The right half of a walking puppy's coat covers a hard housing and its filling, and has to let the legs turn; 100,000 are needed a year. From the floor under the wheel axle (x rearward, y up, z outward), it is sewn to the left half at z = 0, to a neck ring of 27 mm radius with a 42 mm opening at x −17, y 91, and to a tail 22 mm across at x 116, y 99.5. Leg spindles of 15.4 mm pass out at (3.1, 86.3) and (85.6, 89.4), where linings with 17 mm holes lie at z 28.5 and swing 31°; a leash block 30 mm long and 16 mm wide comes up at x 54, leaning 9°, and below y 58 the housing, 19 mm to each side, stays bare.

Long-haired plush suits the look, but thick pile gets in the way wherever cloth is joined. So the pile stands up to 3.2 mm on the open back and flank, and runs out smoothly toward the leg openings, the leash block and the hem.

The panel is set over a pad that gives it the body's shape in one piece, with the only long seam on the middle plane. Pegs on the pad draw out 17 mm cuffs, which leave 0.8 mm round each spindle and reach the linings at z 28.5; each lining is sewn on there and folds as the leg swings.

The same pad forms a collar round the leash block and a 7 mm band round the housing above y 58. Both lie flat on the plastic, so that they can be glued. With its lower edge at y 60 to 62, the pad would bulge out over the upper part of the band, and the cloth would touch the housing for only 4.7 mm on the flanks and about 2 mm under chest and rump. So round the housing the pad's lower edge lies at y 65, and the pile starts at y 67. The band's form on the pad reaches up to y 70: the pad curves out past the housing's 19 mm only at y 67.5 or a little higher, and below that the cloth would otherwise run some 3 mm into the housing. The cloth touches the housing for 7 mm under chest and rump, and for about 9.5 mm on the flanks. The designers of the left half and of the filling are asked to raise their lower edges by the same 3 to 5 mm, so that the middle seam meets and no fibre pushes the band off the housing. Seam edges are sheared thin and turned in by 3.5 mm, which gives the stitches sound cloth to hold.

The part in FreeCAD (millimetres):

```python
"""Right body. It is drawn as the left one and then mirrored, so outward is -z in the result; the origin, x and y are the brief's."""

import FreeCAD as App
import Part
from FreeCAD import Vector
import math

TILT = 9  # the housing is level on the leash, and sits back on the hind paws by this much
WHEEL_D = 44
HOUSING = [(22, 21, 3), (53, 21, 4), (58, 27, 4), (85, 27, 3), (88, 60, 20), (88, 95, 14), (-23, 89, 16), (-23, 47, 8), (13, 27, 6)]
CHASSIS_W = 8
COVER_Z = 19
COVER_EDGE = 2
BLOCK_X, BLOCK_L, BLOCK_TOP = 23, 30, 112
SHOULDER_AT, HIP_AT = Vector(-7, 64, 0), Vector(74, 80, 0)
CORE_Z = 29.5
NECK_Y = 91
NECK_HOLE_D = 42
CLOTH, PILE, TUFT_W, TUFT_L, MESH = 1, 3.2, 5.2, 8.5, 1.6
ALLOWANCE, ALLOWANCE_T = 3.5, 0.4  # every seam's edge is sheared to the knit, and turned in this far past the backing: about 6 mm from the outside
HEM_Y, HEM_H, BACK_Y = 58, 12, 125  # the belly hem, how far above it the pad is formed round the housing, and the top of the leash block's collar
CUFF_D, CUFF_RISE = 17, 0.8
BODY = [  # x, bottom, top, half width, fullness below and above; round the housing the bottom leaves 7 mm above the hem for glue
    (-16, 64, 118, 27, 2, 2), (-12, 65, 118.5, 25.5, 2.8, 2.5), (-7, 65, 119, 24, 3.8, 3.1), (0, 65, 119, 24, 4.5, 3.2), (20, 65, 119.5, 24, 4.5, 3), (36, 65, 120, 24, 4.5, 2.8),
    (60, 65, 120.5, 24, 4.5, 2.8), (80, 65, 120.5, 24, 4.5, 2.9), (93, 65, 119, 23.5, 4.5, 3.1), (100, 65, 117, 22.5, 4, 3), (106, 75, 115, 19.5, 3, 2.8), (110, 82, 113, 16, 2.5, 2.5),
    (115, 87, 111, 12, 2.3, 2.3)]
CHEST_X = BODY[0][0] - CLOTH
LINING_T = 1
SEAM_Z = CORE_Z  # where the plush round each leg is sewn to its lining
FLANK_Z = SEAM_Z - LINING_T
HOUSING_IN_BODY = App.Placement(Vector(0, WHEEL_D / 2, 0), App.Rotation(Vector(0, 0, 1), -TILT))


class Dice:
    """Repeatable random numbers, by the Mersenne Twister (MT19937)."""

    def __init__(self, seed):
        mask = 0xFFFFFFFF
        s = [19650218]
        for i in range(1, 624):
            s.append((1812433253 * (s[-1] ^ (s[-1] >> 30)) + i) & mask)
        i = 1
        for k in range(624 + 623):
            mixed = s[i - 1] ^ (s[i - 1] >> 30)
            if k < 624:
                s[i] = ((s[i] ^ (mixed * 1664525)) + seed) & mask
            else:
                s[i] = ((s[i] ^ (mixed * 1566083941)) - i) & mask
            i += 1
            if i == 624:
                s[0] = s[623]
                i = 1
        s[0] = 0x80000000
        self.state, self.at = s, 624

    def bits(self, count):
        s = self.state
        if self.at == 624:
            for i in range(624):
                y = (s[i] & 0x80000000) | (s[(i + 1) % 624] & 0x7FFFFFFF)
                s[i] = s[(i + 397) % 624] ^ (y >> 1) ^ (0x9908B0DF if y & 1 else 0)
            self.at = 0
        y = s[self.at]
        self.at += 1
        y ^= y >> 11
        y ^= (y << 7) & 0x9D2C5680
        y ^= (y << 15) & 0xEFC60000
        y ^= y >> 18
        return y >> (32 - count)

    def uniform(self, low, high):
        a, b = self.bits(27), self.bits(26)
        return low + (high - low) * ((a * 67108864 + b) / 9007199254740992)

    def shuffle(self, items):
        for i in range(len(items) - 1, 0, -1):
            size = (i + 1).bit_length()
            j = self.bits(size)
            while j > i:
                j = self.bits(size)
            items[i], items[j] = items[j], items[i]


def running(steps):
    """The running total of the steps, from 0."""
    totals = [0]
    for step in steps:
        totals.append(totals[-1] + step)
    return totals


def count_to(values, limit):
    """How many of the rising values are not above the limit."""
    return sum(1 for v in values if v <= limit)


def outline(corners):
    """A face through corners (x, y, radius)."""
    points = [Vector(x, y, 0) for x, y, _ in corners]
    arcs = []
    for i, (_, _, r) in enumerate(corners):
        p = points[i]
        u = (points[i - 1] - p).normalize()
        v = (points[(i + 1) % len(points)] - p).normalize()
        half = u.getAngle(v) / 2
        middle = (u + v).normalize()
        run = r / math.tan(half)
        arcs.append((p + u * run, p + middle * (r / math.sin(half) - r), p + v * run))
    edges = []
    for arc, following in zip(arcs, arcs[1:] + arcs[:1]):
        edges.append(Part.Arc(*arc).toShape())
        edges.append(Part.makeLine(arc[2], following[0]))
    return Part.Face(Part.Wire(edges))


def upright(rows):
    return [(x, low, x, high, *more) for x, low, high, *more in rows]


def eased(ribs, mesh):
    """An even number of ribs at equal steps, on curves that pass through the given ones and never overshoot them."""
    steps = [max(math.dist(a[:2], b[:2]), math.dist(a[2:4], b[2:4])) for a, b in zip(ribs, ribs[1:])]
    rates = [[(v - u) / h for u, v in zip(a, b)] for a, b, h in zip(ribs, ribs[1:], steps)]
    slopes = [rates[0], *([2 * p * q / (p + q) if p * q > 0 else 0 for p, q in zip(a, b)] for a, b in zip(rates, rates[1:])), rates[-1]]
    starts, count = running(steps), 2 * round(sum(steps) / mesh / 2) + 1
    for i in range(count + 1):
        k = min(count_to(starts, starts[-1] * i / count), len(steps)) - 1
        t, h = (starts[-1] * i / count - starts[k]) / steps[k], steps[k]
        yield [(1 + 2 * t) * (1 - t) ** 2 * a + t * (1 - t) ** 2 * h * p + t * t * (3 - 2 * t) * b + t * t * (t - 1) * h * q
               for a, b, p, q in zip(ribs[k], ribs[k + 1], slopes[k], slopes[k + 1])]


def arch(rib, count):
    """Evenly spaced points over half a superellipse, from seam to seam; its two sides may differ in fullness."""
    a, b, depth = Vector(rib[0], rib[1], 0), Vector(rib[2], rib[3], 0), rib[4]
    turns = [(math.pi * (1 - math.cos(math.pi * k / 120)) / 2, rib[5] if k < 60 else rib[-1]) for k in range(1, 120)]
    fine = [a]
    for t, full in turns:
        along = math.copysign(abs(math.cos(t)) ** (2 / full), math.cos(t))
        fine.append((a + b) * 0.5 + (a - b) * 0.5 * along + Vector(0, 0, depth * math.sin(t) ** (2 / full)))
    fine.append(b)
    run = running([(q - p).Length for p, q in zip(fine, fine[1:])])
    points = [a]
    for k in range(1, count):
        s = run[-1] * k / count
        i = count_to(run, s) - 1
        points.append(fine[i] + (fine[i + 1] - fine[i]) * ((s - run[i]) / (run[i + 1] - run[i])))
    return [*points, b]


def backing(ribs, mesh=MESH):
    """A net of points on the smooth inside of a panel."""
    count = round(max(math.dist(r[:2], r[2:4]) + 1.3 * r[4] + 2 * PILE for r in ribs) / mesh)
    return [arch(rib, count) for rib in eased(ribs, mesh)]


def outward(net):
    """The way out at each point: level along the seam, and round the two flat ends by a blunted mitre."""
    ways = []
    for i, row in enumerate(net):
        before, after = net[max(i - 1, 0)], net[min(i + 1, len(net) - 1)]
        across = [Vector(0, 0, 1), *(b - a for a, b in zip(row, row[2:])), Vector(0, 0, -1)]
        ways.append([u.cross(b - a).normalize() for u, a, b in zip(across, before, after)])
    sign = math.copysign(1, ways[len(net) // 2][len(net[0]) // 2].z)
    ways = [[n * sign for n in row] for row in ways]
    for i, way in ((0, -sign), (-1, sign)):
        end = Vector(0, 0, 1).cross(net[i][-1] - net[i][0]).normalize() * way
        ways[i] = [end + (n - end * n.dot(end)).normalize() * min(math.tan(n.getAngle(end) / 2), 0.7) for n in ways[i]]
    return ways


def moved(net, ways, by):
    return [[p + n * by(p) for p, n in zip(row, normals)] for row, normals in zip(net, ways)]


def eased_seam(net):
    """Rounds the valleys between the tufts along the seam, where the cloth can't fold tightly."""
    between = [[q + (p + r - q * 2) * (ramp(q.z, 3, 0.5) / 4) for p, q, r in zip(*rows)] for rows in zip(net, net[1:], net[2:])]
    return [net[0], *between, net[-1]]


def tufts(net):
    """The pile's height, 0 to 1, at any point of a panel: locks that lie downward, set first along the seam and then between."""
    dice, roots = Dice(1), {}
    around = [(i, j, k) for i in (-1, 0, 1) for j in (-1, 0, 1) for k in (-1, 0, 1)]

    def near(p):
        at = (p.x / TUFT_W, p.y / TUFT_L, max(p.z - MESH, 0) / TUFT_W)
        cell = tuple(math.floor(v) for v in at)
        found = [r for step in around for r in roots.get(tuple(c + s for c, s in zip(cell, step)), ())]
        return at, cell, found

    def height(p):
        (x, y, z), _, found = near(p)
        locks = (tall * math.exp(-((x - a - slant * (y - b)) ** 2 + ((y - b) * (0.8 if y > b else 1.25)) ** 2 + (z - c) ** 2) / 0.2) for a, b, c, tall, slant in found)
        return math.tanh(1.3 * sum(locks))

    field = [p for row in net for p in row[1:-1]]
    Dice(2).shuffle(field)
    for p in [p for row in net for p in (row[0], row[-1])] + field:
        at, cell, found = near(p)
        if all(math.dist(at, r[:3]) > 0.95 for r in found):
            roots.setdefault(cell, []).append((*at, dice.uniform(0.7, 1.1), dice.uniform(-0.7, 0.7)))
    return height


def seam_face(skin):
    """The flat face in the seam's plane, with the skin's two end edges and their chords."""
    first, second, *ends = sorted(skin.Edges, key=lambda e: e.CenterOfMass.z)
    chords = [Part.Edge(e.Vertexes[0], e.Vertexes[-1]) for e in ends]
    return Part.Face(Part.Wire([first, chords[0], second, chords[1]])), ends, chords


def closed(skin):
    """The solid between a skin, its two flat ends and the seam's plane."""
    foot, ends, chords = seam_face(skin)
    shell = Part.makeCompound([skin, foot, *(Part.Face(Part.Wire([e, c])) for e, c in zip(ends, chords))])
    shell.sewShape()
    return Part.makeSolid(shell)


def lofted(net):
    """Through every row of a net. Close ribs lead the loft out past both ends, and it is cut off there."""
    def lead(a, b):
        return [[p + (p - q) * (k / 24) for p, q in zip(a, b)] for k in range(1, 11)]

    wires = []
    for row in [*lead(net[0], net[1])[::-1], *net, *lead(net[-1], net[-2])]:
        curve = Part.BSplineCurve()
        curve.interpolate(Points=row, Parameters=[float(i) for i in range(len(row))])
        wires.append(Part.Wire([curve.toShape()]))
    skin = Part.makeLoft(wires, False, False, False, 8).Faces[0]
    start, end = net[0][0].x, net[-1][0].x
    room = Part.makeBox(end - start, 800, 800, Vector(start, -400, -400))
    return closed(max(skin.common(room).Faces, key=lambda face: face.Area))


def plush(ribs, pile, to_cuff):
    """The outside of a tufted panel, and the pad that fills it. pile gives the share of the tufts' height at a point;
    to_cuff gives its distance from the nearest cuff or sewing land, where the cloth runs up smoothly."""
    net = backing(ribs)
    height, ends = tufts(net), (net[0][0].x, net[-1][0].x)

    def rise(p):
        gap, to_end = to_cuff(p), min(abs(p.x - end) for end in ends)
        return CLOTH / 2 + PILE * ramp(to_end, 0, 4) * (height(p) * pile(p) * ramp(gap, 1, 4.5) + CUFF_RISE * ramp(gap, 3.5, -2.5))

    middle = eased_seam(moved(net, outward(net), rise))
    ways = outward(middle)
    return [lofted(moved(middle, ways, lambda p: side * CLOTH / 2)) for side in (1, -1)]


def stuffing(ribs):
    """The foot of the room in a panel, within its seam allowances."""
    even, inner = list(eased(ribs, MESH / 3)), []
    for before, rib, after in zip(even, even[1:], even[2:]):
        a, b = Vector(rib[0], rib[1], 0), Vector(rib[2], rib[3], 0)
        across = (b - a).normalize()
        seams = [Vector(after[k] - before[k], after[k + 1] - before[k + 1], 0).normalize() for k in (0, 2)]
        first, second = (ALLOWANCE / max(across.cross(seam).Length, 0.6) for seam in seams)
        to_end = min(abs(a.x - end[0]) for end in (ribs[0], ribs[-1]))
        if (b - a).Length > first + second + ALLOWANCE and to_end > 0.8 * ALLOWANCE:
            low, high = a + across * first, b - across * second
            inner.append((low.x, low.y, high.x, high.y, *rib[4:]))
    surface = Part.BSplineSurface()
    surface.approximate(Points=backing(inner), DegMin=3, DegMax=3, Continuity=2, Tolerance=0.05, ParamType="ChordLength")
    return seam_face(surface.toShape())[0]


def ramp(value, start, end):
    t = min(max((value - start) / (end - start), 0), 1)
    return t * t * (3 - 2 * t)


def panel(ribs, outside, pad, cuffs, pegs, low, high):
    """Cloth over a pad, its edge tucked under as the seam allowance, and trimmed between low and high.
    Each cuff is a pair: its outside, and the peg on the pad that forms it; the other pegs keep holes open."""
    foot = stuffing(ribs).extrude(Vector(0, 0, ALLOWANCE_T))
    form = pad.cut(Part.makeBox(800, 800, 2 * ALLOWANCE_T, Vector(-400, -400, -ALLOWANCE_T)))
    form = form.multiFuse([foot, *pegs, *(peg for _, peg in cuffs)])
    cloth = outside.multiFuse([cuff for cuff, _ in cuffs]).cut(form)
    room = Part.makeBox(high[0] - low[0], high[1] - low[1], high[2], Vector(low[0], low[1], 0))
    return cloth.common(room).removeSplitter()


def rod(d, origin, way, length):
    return Part.makeCylinder(d / 2, length, origin, way)


def pivots():
    return [HOUSING_IN_BODY.multVec(p) for p in (SHOULDER_AT, HIP_AT)]


def collar(grow):
    """Round the leash block."""
    length, width = BLOCK_L + 2 * grow, 2 * (CHASSIS_W + grow)
    block = Part.makeBox(length, 20, width, Vector(BLOCK_X - grow, BLOCK_TOP - 14, -width / 2))
    block = block.makeFillet(0.5 + grow, [e for e in block.Edges if abs(e.Length - 20) < 0.01])
    return block.transformed(HOUSING_IN_BODY.toMatrix())


def casing(grow=0):
    """The room that the left half of the housing takes in the coat."""
    top = COVER_Z + grow + 0.02
    block = outline(HOUSING).makeOffset2D(grow + 0.02).extrude(Vector(0, 0, top))
    block = block.makeFillet(COVER_EDGE + grow, [e for e in block.Edges if e.BoundBox.ZMin > top - 0.01])
    return block.transformed(HOUSING_IN_BODY.toMatrix())


def hem_band(grow):
    """Round the housing, where the coat ends."""
    height = HEM_H + grow
    return casing(grow).common(Part.makeBox(400, 2 * height, 400, Vector(-200, HEM_Y - height, -200)))


def make_left_body():
    hubs = [[rod(CUFF_D + 2 * grow, p + Vector(0, 0, CHASSIS_W), Vector(0, 0, 1), FLANK_Z) for grow in (CLOTH, 0)] for p in pivots()]
    housing = outline(HOUSING).extrude(Vector(0, 0, CHASSIS_W)).transformed(HOUSING_IN_BODY.toMatrix())
    pegs = [rod(NECK_HOLE_D, Vector(CHEST_X + 8, NECK_Y, 0), Vector(-1, 0, 0), 13), housing]
    to_housing = HOUSING_IN_BODY.inverse()

    def to_cuff(p):
        q = to_housing.multVec(Vector(p.x, p.y, 0))
        to_block = max(abs(q.x - BLOCK_X - BLOCK_L / 2) - BLOCK_L / 2, p.z - CHASSIS_W, NECK_Y - p.y)
        return min(to_block, *((q - pivot).Length - CUFF_D / 2 for pivot in (SHOULDER_AT, HIP_AT)))

    outside, pad = plush(upright(BODY), lambda p: ramp(p.y, HEM_Y + 9, HEM_Y + 14), to_cuff)
    cuffs = [*hubs, (collar(CLOTH), collar(0)), (hem_band(CLOTH), hem_band(0))]
    return panel(upright(BODY), outside, pad, cuffs, pegs, (CHEST_X, HEM_Y), (200, BACK_Y, FLANK_Z))


part = make_left_body()

result = part.mirror(Vector(0, 0, 0), Vector(0, 0, 1))
Part.show(result)
```
